This part hangs from the left end carriage's deck on a gantry robot and carries the cross beam's end, an X drive, a felt-pinion carrier and two end-stop strikers. With x rearward and z up from the side beam's top, the deck seats at z 57 from x -68 to 670, with twelve M8 screws 60 mm apart from x -35 and 8 mm dowels at x -5 and 595, all 9 mm outward from the beam flange's face; a nose plate on the front edge has one M6 screw in that same line, at z 31; the beam flange has six M12 threads (x 281 and 371; z -200, -105, -10) and 10 mm dowels at x 326, z -153 and -57; the drive's 190 x 130 plate, centred at x 530, z -72, has M8 screws on 160 x 70 and a 68 mm pinion that shifts 6 mm either way; the jack block that pushes this plate has M5 screws at x 513 and 547, z -153; the carrier's 48 mm spigot is at x 72, z -59, with four M6 screws round it on a 100 mm circle, at 45 degrees to x; and each striker has three M10 threads at z -140, x 98 to 162 and 428 to 492. It bears 3.5 kN downward and 17 kN along x at one striker, has 23.5 mm of room outward from the flange's face at its rear end, which passes a stop on the side beam when the shock absorber is pushed right in (30 mm ahead of x 590), and 180 are needed a year.

Several units must sit square to one another on one upright plate, in a gap of 30 mm that narrows to 23.5 mm at the rear end. I cut it by laser from 19.05 mm S235. A welded bracket would need straightening.

The flange and the drive share one land, milled 1 mm deep from x 190 to 635. The top edge is milled square to it and takes twelve M8 screws and two 8 mm dowels from the deck. The plate is thick enough to leave about 5 mm of steel beside those edge threads.

The outline drops to z -245 only where it meets the beam flange, and to -160 at the front striker. An 84 mm hole passes the 68 mm pinion with 2 mm to spare at either end of its adjustment.

The striker screws are sunk 11.5 mm from the inner face, because the drive's plate overlaps the rear ones. That leaves 7.5 mm under the heads.

The model, in CadQuery:

```python
"""Left cheek."""

import math
import cadquery as cq

PLATE = 19.05
THICK = 12.7
CLEAR = {3: 3.4, 4: 4.5, 5: 5.5, 6: 6.6, 8: 9, 10: 11, 12: 13.5, 16: 17.5}
COUNTERBORE = {5: (10, 5.5), 6: (11, 6.5), 8: (15, 8.6), 10: (18, 11.5), 12: (20, 6), 16: (26, 16.6)}
PITCH = {3: 0.5, 4: 0.7, 5: 0.8, 6: 1, 8: 1.25, 10: 1.5, 12: 1.75, 16: 2, 20: 2.5, 30: 3.5}
PIN, PIN_LENGTH = 8, 24  # dowels ISO 2338 m6 in H7 holes, half in each piece
PIN_ROOM = 2  # under a dowel in a blind hole
SHOULDER = 3  # height of the datum edges that rails, racks and blocks are pushed against
STROKE = {"X": (-1145, 1055)}
OVERTRAVEL = 5
X_RANGE = (STROKE["X"][0] - OVERTRAVEL, STROKE["X"][1] + OVERTRAVEL)
BEAM = 254
BEAM_MID = 250  # the beams overhang further at the rear
BEAM_TOP = 1890
BEAM_Z = BEAM_TOP - BEAM / 2
RAIL = {30: dict(top=45)}
PAD = 12
MODULE = 2
HELIX = 19 + 31 / 60 + 42 / 3600
RACK_PITCH_LINE = 22
PINION_TEETH = 30
FELT_TEETH = 18
TOOTH_PITCH = math.pi * MODULE / math.cos(math.radians(HELIX))
PINION_R = PINION_TEETH * TOOTH_PITCH / (2 * math.pi)
FELT_R = FELT_TEETH * TOOTH_PITCH / (2 * math.pi)
REDUCER_FLANGE = 130
SLIDE_SCREWS = (160, 70)
PINION_PASSAGE = 84
JACK_BLOCK = (50, 15.875, THICK)
JACK_SCREWS = 34
JACK_GAP = 8
X_RACK_BACK = BEAM_TOP - 18
X_PINION = (530, X_RACK_BACK - RACK_PITCH_LINE - PINION_R)  # behind the cross beam
X_FELT = (72, X_RACK_BACK - RACK_PITCH_LINE - FELT_R)
ABSORBERS = {"X": (50, 108, 620)}  # stroke, body length and rated J
ABSORBER_NOSE = 7
ABSORBER_BUTTON = (25, 11)
ABSORBER_REACH = {axis: ABSORBER_NOSE + stroke + ABSORBER_BUTTON[1] for axis, (stroke, _, _) in ABSORBERS.items()}
X_STOP_FACE = 1460
X_STOP_Z = BEAM_Z - 13
STRIKER_SCREWS = (90, 122, 154)
STRIKER_ENDS = {end: BEAM_MID + end * (X_STOP_FACE - ABSORBER_REACH["X"]) - X_RANGE[end > 0] for end in (-1, 1)}
CROSS_HEIGHT = 304.8
CROSS_DEPTH = 152.4
CROSS_LENGTH = 2976
CROSS_FRONT, CROSS_Z = 250, 1785
CROSS_Y = CROSS_FRONT + CROSS_DEPTH / 2
FLANGE_BOLTS = [(y, z) for y in (-45, 45) for z in (-95, 0, 95)]
FLANGE_DOWELS, DOWEL = [(0, -48), (0, 48)], 10
FLANGE = 17  # faced after welding
CHEEK_LAND = (190, 635, 1)  # from, to and depth of the milled face that takes the beam's flange and the X drive
CHEEK_SEAT = CROSS_LENGTH / 2 + FLANGE
CHEEK_INNER = CHEEK_SEAT - CHEEK_LAND[2]
CHEEK_MID = CHEEK_INNER + 10
CHEEK_SCREWS, CHEEK_PINS, TOOLING_HOLE = range(-35, 626, 60), (-5, 595), (652, 1820)
DECK_Z = BEAM_TOP + PAD + RAIL[30]["top"] - SHOULDER
CHEEK_TOP = DECK_Z + SHOULDER
DECK_OUTER, DECK_FRONT, DECK_REAR, DECK_MID_Z = 1680, -68, 670, DECK_Z + 11
SKIRT_Z = BEAM_TOP + 17
NOSE_SCREWS = [(CHEEK_MID, DECK_MID_Z), (CHEEK_MID, SKIRT_Z + 14), (DECK_OUTER - 12, DECK_MID_Z)]
DISC_SPIGOT = 48
DISC_SCREWS = 100


def tapped(m, depth):
    """Blind threads, drilled three pitches deeper."""
    return round(m - PITCH[m] + 0.001, 1), m, depth, depth + 3 * PITCH[m]


X_JACK_Z = X_PINION[1] - REDUCER_FLANGE / 2 - JACK_GAP - JACK_BLOCK[1] / 2


def striker_screws(end):
    return [(STRIKER_ENDS[end] - end * y, X_STOP_Z - BEAM_TOP) for y in STRIKER_SCREWS]


def cheek_blank(top):
    """x runs along the side beam, y up from its top."""
    nose, lobe, low, tail = SKIRT_Z - BEAM_TOP, -160, -245, -185
    # a third number rounds that corner
    corners = [(DECK_FRONT, top), (DECK_FRONT, nose), (0, nose, 10), (0, lobe, 50), (225, lobe, 15), (225, low, 12),
               (425, low, 12), (425, tail, 15), (DECK_REAR, tail, 25), (DECK_REAR, top)]
    blank = cq.Workplane("XY").polyline([c[:2] for c in corners]).close().extrude(PLATE)
    for u, v, *radius in corners:
        if radius:
            corner = cq.selectors.NearestToPointSelector((u, v, PLATE / 2))
            blank = blank.edges("|Z").edges(corner).fillet(radius[0])
    return blank


def make_right_cheek():
    """Hangs from the deck inside the side beam, with its inner face on z = 0; the land and the top edge are milled square to each other."""
    def face(y, z):
        return cq.Workplane("XY", origin=(y, z - BEAM_TOP, PLATE))

    top, mid, (start, end, land) = CHEEK_TOP - BEAM_TOP, CHEEK_MID - CHEEK_INNER, CHEEK_LAND
    milled = (
        cq.Workplane("XY", origin=(start, 0, 0))
        .box(end - start, 2 * CROSS_HEIGHT, land, centered=(False, True, False))
    )
    strikers = striker_screws(-1) + striker_screws(1)
    nose_screws = [(mid, z - BEAM_TOP) for _, z in NOSE_SCREWS if z < CHEEK_TOP]
    return (
        cheek_blank(top)
        .cut(milled)
        # cross beam
        .copyWorkplane(face(CROSS_Y, CROSS_Z))
        .pushPoints(FLANGE_BOLTS).cboreHole(CLEAR[12], *COUNTERBORE[12])
        .pushPoints(FLANGE_DOWELS).hole(DOWEL)
        # strikers, screwed from the inner face
        .copyWorkplane(cq.Workplane("XY"))
        .pushPoints(strikers).circle(CLEAR[10] / 2).cutBlind(PLATE)
        .pushPoints(strikers).circle(COUNTERBORE[10][0] / 2).cutBlind(COUNTERBORE[10][1])
        # X drive
        .copyWorkplane(face(*X_PINION))
        .pushPoints([(0, 0)]).hole(PINION_PASSAGE)
        .rarray(*SLIDE_SCREWS, 2, 2).hole(8)
        .copyWorkplane(face(X_PINION[0], X_JACK_Z))
        .rarray(JACK_SCREWS, 1, 2, 1).hole(5)
        # felt pinion
        .copyWorkplane(face(*X_FELT))
        .pushPoints([(0, 0)]).hole(DISC_SPIGOT + 1)
        .polarArray(DISC_SCREWS / 2, 45, 360, 4).hole(6)
        .copyWorkplane(face(*TOOLING_HOLE))
        .pushPoints([(0, 0)]).hole(6)
        # top edge
        .copyWorkplane(cq.Workplane("ZX", origin=(0, top, 0)))
        .pushPoints([(mid, y) for y in CHEEK_SCREWS]).cboreHole(*tapped(8, 20))
        .pushPoints([(mid, y) for y in CHEEK_PINS]).hole(PIN, PIN_LENGTH / 2 + PIN_ROOM)
        # front edge
        .copyWorkplane(cq.Workplane("ZY", origin=(DECK_FRONT, 0, 0)))
        .pushPoints(nose_screws).cboreHole(*tapped(6, 15))
    )


result = make_right_cheek().mirror("XY")
```
